Two solvent bottles stand behind a sampling robot and must neither slide nor be knocked off the flat bar that carries them. The bar is 25 mm wide and has two M4 threads on its centreline, 10 mm apart. From the midpoint between them, the bottles' centres lie 28 mm to the right and 47 mm to the front and rear.

Each bottle is 86 mm across, weighs 0.8 kg full, and drains through an 8 mm spout on its left side, 18 mm above its base. Users lift the bottles straight out with the tubes attached. The caps end 181.5 mm above the base, and the robot's arm sweeps past 195 mm above the bar. Methanol and acetonitrile get spilt here. One goes into each of 400 robots a year.

Sheet suits a shallow box at 400 a year: 2 mm of 5052 is cut by laser and folded up on four sides, with the corners left open. Spills therefore run out; the tray holds bottles, not liquid.

Inside it measures 88 x 182 mm, which leaves 1 mm around the pair of bottles. The walls are 35 mm high. Each spout gets a notch 10 mm wide in the left wall, open at the top so that the bottle lifts out with its tube on. The notches start 15 mm above the underside, 1 mm below the spout.

The bottles stand to the right of the bar, so the floor overhangs. 16 N acting 15.5 mm past the bar's edge bends it by 0.25 N m. Only the two screws hold the floor down, 12.5 mm inside that edge, so just a strip of some 10 + 2 x 12.5 = 35 mm is counted on: about 11 MPa, where 5052-H32 yields at about 190 MPa. The two 4.5 mm screw holes lie where the round bottles leave a gap, so the heads don't lift them. With a 2 mm floor, the caps stay 11.5 mm below the arm.

The model, in FreeCAD:

```python
"""Bottle tray. z = 0 is its underside, x = 0 the bar's centreline; y runs to the rear, and the midpoint between the bar's threads lies at y = 199."""

import math

import FreeCAD as App
import Part
from FreeCAD import Vector

BACK = Vector(0, 1, 0)
CLEAR = {2: 2.4, 2.5: 2.9, 3: 3.4, 4: 4.5, 5: 5.5, 6: 6.6}
BOTTLE_X = 28
BOTTLES = (152, 246)
BOTTLE_D = 86
TRAY_T = 2
TRAY_SCREWS = (194, 204)
SPOUT_D = 8
SPOUT_Z = 18


def about(size, middle=0):
    return (middle - size / 2, middle + size / 2)


def block(xs, ys, zs, r=0):
    """A box between those limits, its edges along x rounded by r."""
    box = Part.makeBox(xs[1] - xs[0], ys[1] - ys[0], zs[1] - zs[0], Vector(xs[0], ys[0], zs[0]))
    if r:
        along_x = [e for e in box.Edges if e.BoundBox.YLength < 0.001 and e.BoundBox.ZLength < 0.001]
        box = box.makeFillet(r, along_x)
    return box


def channel(origin, across, us, low, highs, t):
    """The section of sheet folded to a U with an inner radius of t."""
    def point(u, z):
        return origin + across * u + Vector(0, 0, z)

    def line(start, end):
        return Part.LineSegment(point(*start), point(*end)).toShape()

    def bend(start, middle, end):
        return Part.Arc(point(*start), point(*middle), point(*end)).toShape()

    # both radii of a bend share one centre
    left, right, z = us[0] + 2 * t, us[1] - 2 * t, low + 2 * t
    outer, inner = 2 * t * math.sqrt(0.5), t * math.sqrt(0.5)
    edges = [
        line((us[0], highs[0]), (us[0], z)),
        bend((us[0], z), (left - outer, z - outer), (left, low)),
        line((left, low), (right, low)),
        bend((right, low), (right + outer, z - outer), (us[1], z)),
        line((us[1], z), (us[1], highs[1])),
        line((us[1], highs[1]), (us[1] - t, highs[1])),
        line((us[1] - t, highs[1]), (us[1] - t, z)),
        bend((us[1] - t, z), (right + inner, z - inner), (right, low + t)),
        line((right, low + t), (left, low + t)),
        bend((left, low + t), (left - inner, z - inner), (us[0] + t, z)),
        line((us[0] + t, z), (us[0] + t, highs[0])),
        line((us[0] + t, highs[0]), (us[0], highs[0])),
    ]
    return Part.Face(Part.Wire(edges))


TRAY_W, TRAY_H = BOTTLE_D + 2 * TRAY_T + 2, 35
TRAY_X, TRAY_Y = about(TRAY_W, BOTTLE_X), (BOTTLES[0] - TRAY_W / 2, BOTTLES[1] + TRAY_W / 2)

sides = channel(Vector(0, TRAY_Y[0] + 2 * TRAY_T, 0), Vector(1, 0, 0), TRAY_X, 0, (TRAY_H, TRAY_H), TRAY_T)
sides = sides.extrude(BACK * (TRAY_Y[1] - TRAY_Y[0] - 4 * TRAY_T))
ends = channel(Vector(TRAY_X[0] + 3 * TRAY_T, 0, 0), BACK, TRAY_Y, 0, (TRAY_H, TRAY_H), TRAY_T)
ends = ends.extrude(Vector(TRAY_W - 6 * TRAY_T, 0, 0))
tray = sides.fuse(ends).removeSplitter()

for y in BOTTLES:  # notches for the spouts
    tray = tray.cut(block((TRAY_X[0], TRAY_X[0] + TRAY_T), about(SPOUT_D + 2, y), (TRAY_T + SPOUT_Z - SPOUT_D / 2 - 1, TRAY_H + 10), SPOUT_D / 2))
for y in TRAY_SCREWS:
    tray = tray.cut(Part.makeCylinder(CLEAR[4] / 2, TRAY_T, Vector(0, y, 0)))

result = tray
Part.show(result)
```
